Two side frames, 40 mm apart, carry a solar toy car that a child pushes together without tools; 40,000 are needed a year. Measured back from the front axle and up from the floor, each holds 6 mm bearing tubes at (0, 31) and (167, 31), 6.4 mm cross tubes at (94.5, 59) and (110.5, 65.5), and the ends of a bowed panel 0.8 mm thick, which pushes outward at (-2.5, 38), rising at 32°, and at (169.7, 74), falling at 7.5°. The left frame also holds a 24.4 mm motor at (142.1, 51.9), whose roller must press on the rear wheel with about 0.6 N, 27 mm outboard of the frame, despite 0.2 mm of scatter; the right one holds the 22.5 × 10 mm tenon of the motor's support on the same axis, and both must clear the floor by 15 mm.

The frame has to grip five round things and also act as the roller's spring, so I cut it from 10 mm closed-cell EVA foam. It twists under the overhung roller, and a small error in hole position then changes the nip little. Holes are 5.4 mm for the bearing tubes, 5.8 mm for the cross tubes and 23.6 mm for the motor, so each is held by squeeze alone.

One steel-rule die cuts both sides. The motor seat that the right frame doesn't need takes the tenon, whose 24.6 mm diagonal wedges in the round hole.

Notches at nose and tail catch the panel's ends, and a hook over each keeps them from springing up. About 4 mm of foam is left between the front bearing hole and its notch, and 6.6 mm between the motor seat and the recess behind it. The keel's lowest point is 18.6 mm above the floor.

The part in FreeCAD (millimetres):

```python
"""Frame."""

import FreeCAD as App
import Part
from FreeCAD import Vector
from math import cos, radians, sin

WHEELBASE = 167
WHEEL_D = 62
AXLE_Z = WHEEL_D / 2
AXLE_D = 4.5
FOAM_GRIP = 0.6  # holes in foam are this much under what they hold
BEARING_D, BEARING_BORE = 6, 4.8
MOTOR_D = 24.4
MOTOR_GRIP = 0.8  # its seat in the foam is this much under the can
ROLLER_D = 6.4
ROLLER_BITE = 1.6  # with the axle pushed to the far side of its bearing
MOTOR_ANGLE = 40  # above the line of the axles, ahead of the rear one
MOTOR_REACH = (WHEEL_D + ROLLER_D) / 2 - ROLLER_BITE - (BEARING_BORE - AXLE_D) / 2
MOTOR_AT = (WHEELBASE - MOTOR_REACH * cos(radians(MOTOR_ANGLE)), AXLE_Z + MOTOR_REACH * sin(radians(MOTOR_ANGLE)))
FOAM_T, CORNER_R = 10, 0.5  # firm closed-cell EVA sheet, as are the wheels
FRAME_OUTLINE = [
    (-7.5, 18.5), (93, 36.5), (88.5, 40.5), (118, 43), (139.5, 23),  # keel, barb and belly
    (176, 23), (179, 38.5),  # tail round the rear axle
    (157, 41), (175.5, 70), (174, 81), (161, 79.5),  # rear post and its hook
    (171, 73.5), (160, 74.5), (152, 71), (101, 73),  # rear notch and back
    (63, 52.5), (37, 52), (-3, 37), (0.5, 45), (-10.5, 40),  # rail, front notch and nose hook
]
CROSS_AT = [(94.5, 59), (110.5, 65.5)]
CROSS_D = 6.4
CROSS_HOLES = [(at, CROSS_D - FOAM_GRIP) for at in CROSS_AT]
FRAME_HOLES = [*CROSS_HOLES, *[((y, AXLE_Z), BEARING_D - FOAM_GRIP) for y in (0, WHEELBASE)], (MOTOR_AT, MOTOR_D - MOTOR_GRIP)]
outline = FRAME_OUTLINE
holes = FRAME_HOLES

points = [Vector(x, y, 0) for x, y in outline]
piece = Part.Face(Part.makePolygon(points + points[:1])).extrude(Vector(0, 0, FOAM_T))
corners = [e for e in piece.Edges if abs(e.CenterOfMass.z - FOAM_T / 2) < 1e-6]
piece = piece.makeFillet(CORNER_R, corners)
for (x, y), d in holes:
    piece = piece.cut(Part.makeCylinder(d / 2, FOAM_T + 2, Vector(x, y, -1)))

result = piece
Part.show(result)
```
